This cover closes the top of a small quadcopter's body behind the front shell. Sizes are in mm: x from the centreline, y rearward from the rotors' middle, z from the ground. It stands on the lower shell's rim at z 37, whose half width is about 23.7 at y 15 and 21.1 at y 96, and it must hide the deck's tail at y 99.8. The front shell ends at y 2 to 2.6 beside x ±13, and at y 17.3 in the middle, with its crown near z 60.5; a ledge there has its top at z 59.25. Four 1.7 mm screws come up through the deck at x ±19.1, y 38 and x ±16.6, y 84, and stand 5 mm out of faces at z 47. An 11.5 mm button sits at y 42.5, and its arm is screwed up against z 55.4 at y 25. The folded rear arms rest against the sides. The aircraft is gripped here by hand. We need 100,000 a year.

The cover has to line up with three neighbours and show no screws. I mould it in ABS with 1.0 mm walls and 1° of draft, parted on its rim and gated at the tail, where the mark is least seen.

The roof carries on the front shell's crown and long facets. The stepped front edge keeps a gap to that shell, 0.2 mm at the rim and, for draft, about 0.7 mm at the crown, and its middle lies over the ledge, so a thumb cannot push it in far.

Four 3.6 mm bosses hang from the roof to z 47. Each is ribbed to the side wall, because a slim boss alone would rock when the body is squeezed. The screws enter from below and grip 5 mm.

The button's hole is 12 mm, which leaves 0.25 mm all round. A 3.2 mm boss at y 25 carries the button's arm. The tail bulges to y 101.5 and covers the deck's end. Inside corners between walls have a radius of 0.5 mm.

CAD program (build123d, mm):

```python
"""Rear cover."""

import functools
import math
from typing import NamedTuple
from build123d import *

WALL = 1.0
THIN = 1.0  # wall of small mouldings and ribs
DRAFT = 1.0
FINE_DRAFT = 0.6  # ribs, bosses and bores
SHUT_OFF = 3  # edges of windows, where one half of the mould shuts on the other
CORNER_R, ROOT_R = 0.5, 0.3  # inside corners between walls, and at the roots of ribs and bosses


class Screw(NamedTuple):
    d: float
    head: float
    head_h: float
    pilot: float
    clear: float
    recess: float
    boss: float


SMALL = Screw(1.4, 2.7, 1.16, 1.1, 1.6, 3.1, 3.2)
BODY = Screw(1.7, 3.2, 1.41, 1.3, 1.9, 3.6, 3.6)
SEAM_Z = 37
ROOF = [(-56, 58.0, 14.3, 23.0, 48.5), (-25, 59.7, 13.9, 23.4, 50.6), (7, 60.6, 13.3, 23.6, 52.0),
        (40, 60.2, 12.7, 23.3, 52.3), (73, 58.4, 11.8, 22.3, 51.7), (106, 55.0, 10.8, 20.6, 49.8)]
CROWN = 0.9
FLANK = [(23.3, -60), (23.9, 15), (21.3, 96)]  # three points of the side's arc, on the seam
TAIL_Y, TAIL_BULGE = FLANK[2][1], 5.5
COVER_SEAM = [(30, 2), (13.2, 2.6), (10.2, 16.7), (4, 17.3)]
SEAM_GAP = 0.2
SEAM_LAND = (22.9, 2.3, 3)  # facet inside each flank, at the seam: x, y, run for each mm that it stands out
COVER_SCREWS, TOWER_TOP = [(19.1, 38), (16.6, 84)], 47  # in hollow towers of the deck, reached through holes in the belly
BUTTON_Y = 42.5
BUTTON_D = 11.5
BUTTON_GAP = 0.25
BUTTON_ROOT_Y = 25
BUTTON_FOOT = 54.3
FLEXURE_T = 1.1


def lean(height, draft):
    return abs(height) * math.tan(math.radians(draft))


def rect(x0, x1, y0, y1):
    return [(x0, y0), (x1, y0), (x1, y1), (x0, y1)]


def flipped(points):
    return [(-x, y) for x, y in reversed(points)]


def whole(half):
    """A symmetric outline from its left half."""
    return half + flipped(half)


def sides(*solids):
    """Features of the left side, with their mirror images."""
    return [*solids, *(s.mirror(Plane.YZ) for s in solids)]


def outline(points, z, inset=0.0):
    """A closed polygon at height z, with every side moved inward by inset."""
    corners = [Vector(x, y, z) for x, y in points]
    turn = math.copysign(1, sum(a.cross(b).Z for a, b in zip(corners, corners[1:] + corners[:1])))
    normals = [Vector(0, 0, turn).cross(b - a).normalized() for a, b in zip(corners, corners[1:] + corners[:1])]
    return Wire.make_polygon([p + (m + n) * (inset / (1 + m.dot(n))) for p, m, n in zip(corners, normals[-1:] + normals, normals)])


def block(points, root, tip, draft=FINE_DRAFT, inset=0.0):
    """A prism that has its size at height root, and narrows toward height tip."""
    return Solid.make_loft([outline(points, root, inset), outline(points, tip, inset + lean(tip - root, draft))], ruled=True)


def turned(profile, at=(0, 0)):
    """A solid of revolution about the upright through at, from (radius, height) points."""
    return Solid.revolve(Face(Wire.make_polygon([(r, 0, z) for r, z in profile])), 360, Axis.Z).translate((*at, 0))


def peg(at, d, root, tip, draft=FINE_DRAFT):
    """A round boss or core pin that has its size at height root, and narrows toward height tip."""
    return turned([(0, root), (d / 2, root), (d / 2 - lean(tip - root, draft), tip), (0, tip)], at)


def pilot(at, screw, mouth, depth, lead=0.25):
    """The cored hole of a thread-forming screw, which has its size half way down. A negative depth goes downward."""
    r, taper, way = screw.pilot / 2, lean(depth / 2, FINE_DRAFT), math.copysign(1, depth)
    return turned([(0, mouth), (r + taper + lead, mouth), (r + taper, mouth + way * lead), (r - taper, mouth + depth), (0, mouth + depth)], at)


def inside_corners(part, where=lambda middle: True):
    """The edges along which two faces meet in a notch, chosen by their middles."""
    met, corners = {}, ShapeList()
    for face in part.faces():
        for edge in face.edges():
            if edge in met and where(edge @ 0.5):
                one, other = face.normal_at(edge @ 0.5), met[edge].normal_at(edge @ 0.5)
                if one.get_angle(other) > 40 and one.cross(other).dot(edge % 0.5) < 0:
                    corners.append(edge)
            met[edge] = face
    return corners


def around(point, places, reach):
    """Whether the point or its mirror image lies, in plan, within reach of one of the places."""
    return any(math.dist((abs(point.X), point.Y), at) < reach for at in places)


def flank_plan(z, inset, bulge):
    """The body's plan: arcs for the sides, and an arc or a straight for the tail."""
    left = [Vector(x - inset, y - inset * (y == TAIL_Y), z) for x, y in FLANK]
    right = [Vector(-p.X, p.Y, z) for p in reversed(left)]
    tail = Edge.make_three_point_arc(left[2], (0, TAIL_Y + bulge - inset, z), right[0]) if bulge else Edge.make_line(left[2], right[0])
    return Wire([Edge.make_three_point_arc(*left), tail, Edge.make_three_point_arc(*right), Edge.make_line(right[2], left[0])])


def flank_walls(inset, low, high):
    return Solid.make_loft([flank_plan(z, inset + math.copysign(lean(z - SEAM_Z, DRAFT), z - SEAM_Z), TAIL_BULGE) for z in (low, high)], ruled=True)


@functools.cache
def roof(inset):
    """The crowned top with its two long facets, which run on past the crease."""
    sections = []
    for y, top, half, crease, crease_z in ROOF:
        corner = Vector(half - 0.4 * inset, y, top - CROWN - inset)
        eave = corner + Vector(crease - half, 0, crease_z - top + CROWN) * 1.3
        left = [corner, eave, Vector(eave.X, y, SEAM_Z - 5)]
        path = left + [Vector(-p.X, y, p.Z) for p in reversed(left)]
        sections.append(Wire([*(Edge.make_line(a, b) for a, b in zip(path, path[1:])), Edge.make_three_point_arc(path[-1], (0, y, top - inset), corner)]))
    return Solid.make_loft(sections)


@functools.cache
def spine(inset):
    return roof(inset) & flank_walls(inset, SEAM_Z - bool(inset), 65)


def ahead_of_seam(gap):
    """All that lies ahead of the stepped seam. The seam opens upward, for draft."""
    return block(whole([(45, -95), (45, COVER_SEAM[0][1] - 0.5), *COVER_SEAM[1:]]), SEAM_Z - 1, 66, math.copysign(FINE_DRAFT, gap), gap / 2)


def seam_lands(way):
    """Bounds the room ahead of the seam (way -1) or behind it (1), so that the flank's inner edge leans for the mould and the seam stays upright"""
    x, y, run = SEAM_LAND
    return block(whole([(x - 7, y - 7 * run * way), (x + 1, y + run * way), (45, y + run * way), (45, y + 110 * way)]), SEAM_Z - 1, 66, SHUT_OFF, -lean(1, SHUT_OFF))


def hanging_boss(at, screw, tip):
    """A boss that hangs from the roof. Its pilot hole cores it all the way up."""
    return peg(at, screw.boss, tip, 62, -FINE_DRAFT) - pilot(at, screw, tip, 8)


def tied_boss(at):
    """It hangs from the roof over a tower of the deck, and is ribbed to the flank"""
    x, y = at
    tie = block(rect(x + 1, x + 8, y - THIN / 2, y + THIN / 2), TOWER_TOP + 0.5, 62, -FINE_DRAFT)
    return (hanging_boss(at, BODY, TOWER_TOP) + tie) & spine(WALL / 2)


def button_hole():
    return peg((0, BUTTON_Y), BUTTON_D + 2 * BUTTON_GAP, 57, 63, 0)


@functools.cache
def make_rear_cover():
    with BuildPart() as cover:
        add(spine(0))
        add(spine(WALL) & seam_lands(1), mode=Mode.SUBTRACT)
        add(ahead_of_seam(-SEAM_GAP), mode=Mode.SUBTRACT)
        fillet(inside_corners(cover.part, lambda p: p.Y > BUTTON_ROOT_Y), CORNER_R)
        add(sides(*(tied_boss(at) for at in COVER_SCREWS)))
        # boss for the button's flexure
        seat = BUTTON_FOOT + FLEXURE_T
        add(peg((0, BUTTON_ROOT_Y), SMALL.boss, seat, 59.8, -FINE_DRAFT))
        fillet(inside_corners(cover.part, lambda p: p.Y > BUTTON_ROOT_Y - SMALL.boss and not around(p, COVER_SCREWS, BODY.pilot)), ROOT_R)
        add(pilot((0, BUTTON_ROOT_Y), SMALL, seat, 3.6), mode=Mode.SUBTRACT)
        add(button_hole(), mode=Mode.SUBTRACT)
    return cover.part


result = make_rear_cover()
```
